- Hangs a small round platform on the pins of a levelling linkage, and stops it from tipping over.
- Datum: platform underside, midway between the pins; X right, Y back.
- M3 pins along Y at x = ±40, 11 mm down. The links' clamp faces look forward, at y = −32 (left) and y = −13 (right).
- Platform screws: M3 at x = ±14, y = −3. The platform is 3 mm MDF, open between 5 mm spokes beyond its 54 mm hub.
- Tilt stop: a bar 10 mm deep, from y = −11.5 to −1.5, runs down to the left from the right pin. It works at 15° or more to the platform and must be caught at 12°.
- A cover stands in front of y = −13.5, between the pins.
- The stop takes 43 N, and the left pin then about 100 N sideways, 6.5 mm behind its face.
- One robot, one bracket.

Two pin faces at different depths, a stop between them and a flat top all come out of one sheet with three folds. The top is a strip 20 mm wide with an arm forward to each lug.

I use 1.5 mm 5052-H32, which folds at a 1.5 mm radius without cracking. The left lug's arm is 16 mm wide. 100 N at the pin, 10.3 mm below the arm's mid-thickness, twists it by 1,030 N mm, and 3 × 1,030/(16 × 1.5²) = 86 MPa of shear. This sheet yields at about 110 in shear; an arm of 11 mm would reach 125 and take a set. The same moment bends the strip beside it to 6 × 1,030/(20 × 1.5²) = 137 MPa. Bending in its own plane adds some 30, which makes 167, and the sheet yields at 193. A strip of 10 mm would reach 275 from the moment alone. The platform can't be relied on to back them, since only a 5 mm spoke crosses the arm's root.

So the strip runs back to y = 12, and both lugs with their arms are 16 mm wide, centred on their pins; the right pin is pulled about as hard the other way. The bracket still has to be tried in the worst stop.

The stop is a tab 8 mm wide, folded down at y = −9.5, over the bar and 2.5 mm behind the cover. Its lower edge is cut at 12°, so it lands flat on the bar, and it stays 1.9 mm clear at 15°. A round relief at each side of the tab keeps its fold from tearing the strip.

The model, in FreeCAD:

```python
"""Platform bracket. Lies under the platform, with a lug folded down in front of each pin's links and a tab over the bar that runs down to the left from the right pin; its top is at Z = 0."""

from math import cos, radians, tan

import FreeCAD as App
import Part
from FreeCAD import Vector

M3_CLEAR = 3.2
TUBE = 10
TIE = 80
RIGHT_RANGE = (15, 100)
FLANGE = 0.6
SEAT = TUBE + 2 * FLANGE
END_PLAY = 0.3  # takes up the tube's width tolerance of 0.25
SLEEVE_FLANGE = 0.75
SLEEVE = (SEAT + END_PLAY) / 2  # under its flange
PIVOT_WIDTH = 2 * (SLEEVE + SLEEVE_FLANGE)
EYE_THICK = 6
TIE_Y = -PIVOT_WIDTH - EYE_THICK / 2
LEVELLING_UPPER_Y = TIE_Y - (EYE_THICK + PIVOT_WIDTH) / 2
OVERRUN = 1
LOW_STOP = RIGHT_RANGE[0] - OVERRUN
PLATFORM_RISE = 11
BRACKET_THICK, BRACKET_RADIUS, BRACKET_LUG, BRACKET_STRIP, BRACKET_CORNER = 1.5, 1.5, 16, 20, 1.5
BRACKET_LUG_Y = (LEVELLING_UPPER_Y - PIVOT_WIDTH / 2, -PIVOT_WIDTH)  # inner faces, left and right
BRACKET_STRIP_Y, BRACKET_SCREW_Y, BRACKET_SCREW_PITCH = 2, -3, 28
TILT_STOP, TILT_TAB = LOW_STOP - 2, 8
BRACKET_EDGE = BRACKET_STRIP_Y - BRACKET_STRIP / 2  # the strip's front edge, where the tab's bend starts
BRACKET_LUGS = list(zip((-TIE / 2, TIE / 2), BRACKET_LUG_Y))
BRACKET_SCREWS = [(side * BRACKET_SCREW_PITCH / 2, BRACKET_SCREW_Y) for side in (-1, 1)]


def bracket_top():
    """The bracket's flat part: a strip, an arm to the start of each lug's bend, and a relief on each side of the tab."""
    outer, inner = (TIE + BRACKET_LUG) / 2, (TIE - BRACKET_LUG) / 2
    back = BRACKET_STRIP_Y + BRACKET_STRIP / 2
    left, right = (inside + BRACKET_RADIUS for inside in BRACKET_LUG_Y)
    points = [
        (-outer, back), (-outer, left), (-inner, left), (-inner, BRACKET_EDGE),
        (inner, BRACKET_EDGE), (inner, right), (outer, right), (outer, back),
    ]
    outline = Part.makePolygon([Vector(x, y, -BRACKET_THICK) for x, y in points + points[:1]])
    top = Part.Face(outline).extrude(Vector(0, 0, BRACKET_THICK))
    corners = [
        e for e in top.Edges
        if e.BoundBox.ZLength > BRACKET_THICK / 2 and e.CenterOfMass.y > BRACKET_EDGE - 0.01
    ]
    top = top.makeFillet(BRACKET_CORNER, corners)
    relief = (TILT_TAB + BRACKET_THICK) / 2
    holes = [(x, y, M3_CLEAR / 2) for x, y in BRACKET_SCREWS]
    holes += [(x, BRACKET_EDGE, BRACKET_THICK / 2) for x in (-relief, relief)]
    for x, y, radius in holes:
        top = top.cut(Part.makeCylinder(radius, 3 * BRACKET_THICK, Vector(x, y, -2 * BRACKET_THICK)))
    return top


def tilt_tab(start):
    """The bracket's tab, from start down to an edge that leans as the bar under it does at the stop; Z = 0 is the bracket's top, Y = 0 the tab's inner face."""
    lean, half = radians(TILT_STOP), TILT_TAB / 2
    left, right = (TUBE / 2 / cos(lean) - PLATFORM_RISE - (TIE / 2 - x) * tan(lean) for x in (-half, half))
    points = [(half, start), (-half, start), (-half, left), (half, right), (half, start)]
    outline = Part.makePolygon([Vector(x, 0, z) for x, z in points])
    tab = Part.Face(outline).extrude(Vector(0, -BRACKET_THICK, 0))
    corners = [
        e for e in tab.Edges
        if e.BoundBox.YLength > BRACKET_THICK / 2 and e.CenterOfMass.z < start - 1
    ]
    return tab.makeFillet(BRACKET_CORNER, corners)


def bend(x, inside, width):
    """A quarter turn from the flat part down to the inner face at Y = inside."""
    y = inside + BRACKET_RADIUS
    section = Part.makePolygon([
        Vector(x - width / 2, y, -BRACKET_THICK),
        Vector(x + width / 2, y, -BRACKET_THICK),
        Vector(x + width / 2, y, 0),
        Vector(x - width / 2, y, 0),
        Vector(x - width / 2, y, -BRACKET_THICK),
    ])
    return Part.Face(section).revolve(Vector(x, y, -outside), Vector(1, 0, 0), 90)


def lug(x, inside):
    """A lug from the end of its bend down, with the hole for its pin's screw."""
    half = BRACKET_LUG / 2
    sides = Part.makePolygon([
        Vector(x - half, inside, -PLATFORM_RISE),
        Vector(x - half, inside, -outside),
        Vector(x + half, inside, -outside),
        Vector(x + half, inside, -PLATFORM_RISE),
    ])
    end = Part.Arc(
        Vector(x + half, inside, -PLATFORM_RISE),
        Vector(x, inside, -PLATFORM_RISE - half),
        Vector(x - half, inside, -PLATFORM_RISE),
    )  # the lower half rounds the lug's end
    plate = Part.Face(Part.Wire(sides.Edges + [end.toShape()])).extrude(Vector(0, -BRACKET_THICK, 0))
    hole = Part.makeCylinder(
        M3_CLEAR / 2, 3 * BRACKET_THICK, Vector(x, inside + BRACKET_THICK, -PLATFORM_RISE), Vector(0, -1, 0)
    )
    return plate.cut(hole)


outside, tab_inside = BRACKET_RADIUS + BRACKET_THICK, BRACKET_EDGE - BRACKET_RADIUS
folds = [bend(x, inside, BRACKET_LUG) for x, inside in BRACKET_LUGS]
folds.append(bend(0, tab_inside, TILT_TAB))
folds += [lug(x, inside) for x, inside in BRACKET_LUGS]
folds.append(tilt_tab(-outside).translated(Vector(0, tab_inside, 0)))

result = bracket_top().multiFuse(folds).removeSplitter()
Part.show(result)
```
